Both steering axes of an aircraft's camera mount need a bearing housing; one design serves both. Measure from the plate face on which it sits.

The plates are 3 mm thick on one axis and 2 mm on the other. Each has a 16.1 mm hole with three 3.2 mm holes round it on a 22 mm circle; screws come from behind. Two shielded 686 bearings, 6 × 13 × 5 mm, carry a 6 mm shaft. The shaft's flange turns in front, its underside at 12.6 mm. A 0.5 mm shim and 0.1 mm of end play go between that flange and the front bearing.

The worst load is 90 N across the shaft, 11.6 mm from the plate. Motion is slow, within 105°. Dust and damp grass are normal. Yearly need: 1,000.

Play in the picture comes from tilt between the bearings, so they should stand as far apart as the space allows. The shaft's flange, shim and play put the front bearing's face at 12 mm. At the back the barrel reaches 2 mm into the plate, as deep as the thinner one permits. That gives 9 mm between bearing centres. The 90 N then loads the front bearing with 90 × 11.1 / 9 = 111 N.

I turn it from aluminium 6061-T6. The barrel is 16 mm outside, which leaves a 1.5 mm wall round the bearings, and its rear end centres the housing in the plate's hole. The seats are 12.99 mm for a light press. An 11 mm bore between them leaves a 1 mm shoulder for each outer ring.

The flange is 28 mm across and 4 mm thick, with three M3 threads, so no nuts are needed in front. Anodising protects it outdoors.

CAD program (build123d, mm):

```python
"""Pivot housing."""

from math import cos, radians, sin
from build123d import *

M3 = 3
SEAT_PRESS = 0.01
EDGE = 0.3  # lead-in chamfers
PIVOT_BEARING = (6, 13, 5)
PIVOT_SEAT = PIVOT_BEARING[1] - SEAT_PRESS
PIVOT_BEARING_W = PIVOT_BEARING[2]
HOUSING_D, HOUSING_BORE, HOUSING_FLANGE, HOUSING_PCD, HOUSING_PILOT, HOUSING_TOP, FLANGE_T = 16, 11, 28, 22, 2, 12, 4


def polar(r, angle):
    return r * cos(radians(angle)), r * sin(radians(angle))


def circle_of(r, count, start=0):
    return [polar(r, start + 360 * k / count) for k in range(count)]


HOUSING_HOLES = circle_of(HOUSING_PCD / 2, 3, 90)


def half_section(*points):
    """Radius and height of each corner of a round piece."""
    with BuildSketch(Plane.XZ) as sketch:
        with BuildLine():
            Polyline(*points, close=True)
        make_face()
    return sketch.sketch


seat, barrel, flange, low = PIVOT_SEAT / 2, HOUSING_D / 2, HOUSING_FLANGE / 2, -HOUSING_PILOT
with BuildPart() as housing:
    revolve(half_section(
        (seat + EDGE, low), (barrel - EDGE, low), (barrel, low + EDGE), (barrel, 0), (flange, 0), (flange, FLANGE_T), (barrel, FLANGE_T),
        (barrel, HOUSING_TOP - EDGE), (barrel - EDGE, HOUSING_TOP), (seat + EDGE, HOUSING_TOP), (seat, HOUSING_TOP - EDGE), (seat, HOUSING_TOP - PIVOT_BEARING_W),
        (HOUSING_BORE / 2, HOUSING_TOP - PIVOT_BEARING_W), (HOUSING_BORE / 2, low + PIVOT_BEARING_W), (seat, low + PIVOT_BEARING_W), (seat, low + EDGE)), Axis.Z)
    with Locations(*HOUSING_HOLES):
        Hole(M3 / 2)

result = housing.part
```
